A moving stop on an air cylinder strikes the rear nose at 500 mm/s with 7.7 J, while 990 N of thrust keeps pushing, and this piece has to soften the blow to well under 11.7 kN, where a rod joint would open. The nose is a flat aluminium ring from 24.9 to 36.5 mm in diameter. The stop behind is a tube 45 mm outside and 25 mm inside; from its end face it has a seat 39 mm wide and 12 mm deep, with a groove 40.6 mm wide from 9 to 11.65 mm. A 20 mm rod passes through the middle, up to 5 mm may show in front of the tube, and the piece must be replaceable without glue. 3,000 a year, -10 to 60 °C.

Depth is what lowers the force. Only 5 mm may show, so I fill the seat as well and get 17 mm of working polyurethane. Yielding 2.5 mm, or 15 %, it takes 7.7 + 0.99 × 2.5 = 10.2 J, which means 2 × 10.2 / 2.5 = 8.2 kN if it were linear. It stiffens, so I count on 9 kN, to be tested. With 5 mm alone the force would rise by √(17/5), to about 17 kN.

The sunk part is 39 mm across, wider than the nose, and stands on the seat's floor, so the blow goes straight down through the full depth. The bore is 25 mm, clear of the rod, with room to bulge inward.

A barb of 40.2 mm snaps into the groove; its leading side slopes so that it goes in by hand. The front edge is rounded to 1.5 mm. It is moulded at 90 Shore A with 1° of draft, and two jaws in the mould free the barb.

CAD program (CadQuery, mm):

```python
"""Bumper. A deep ring, most of it sunk in the sleeve, where its barb snaps into a groove."""

from math import radians, tan
import cadquery as cq

EDGE = 0.3
DRAFT = 1
SLEEVE_D = 45
SLEEVE_BORE = 25  # as wide as the nose's mouth
BUMPER_THICK = 5
BUMPER_R = 1.5
BUMPER_SEAT, BUMPER_SPIGOT = 39, 12  # wider than the nose, and down on the seat's floor: the whole depth takes the blow
BARB_D = 40.2
BARB_Z = 9.1


def half_section(*points):
    """A round piece's half section through (diameter, z) points, to be revolved about z."""
    return cq.Workplane("XZ").polyline([(d / 2, z) for d, z in points]).close()


lean = 2 * tan(radians(DRAFT))
bumper = (
    half_section(
        (SLEEVE_BORE, -BUMPER_THICK),
        (SLEEVE_D - lean * BUMPER_THICK, -BUMPER_THICK),
        (SLEEVE_D, 0),
        (BUMPER_SEAT, 0),
        (BUMPER_SEAT - lean * BARB_Z, BARB_Z),
        (BARB_D, BARB_Z + EDGE),
        (BUMPER_SEAT - 1, BUMPER_SPIGOT),
        (SLEEVE_BORE + lean * (BUMPER_THICK + BUMPER_SPIGOT), BUMPER_SPIGOT),
    )
    .revolve(360, (0, 0, 0), (0, 1, 0))
    .faces("<Z")
    .edges(cq.selectors.RadiusNthSelector(-1))
    .fillet(BUMPER_R)
)

result = bumper
```
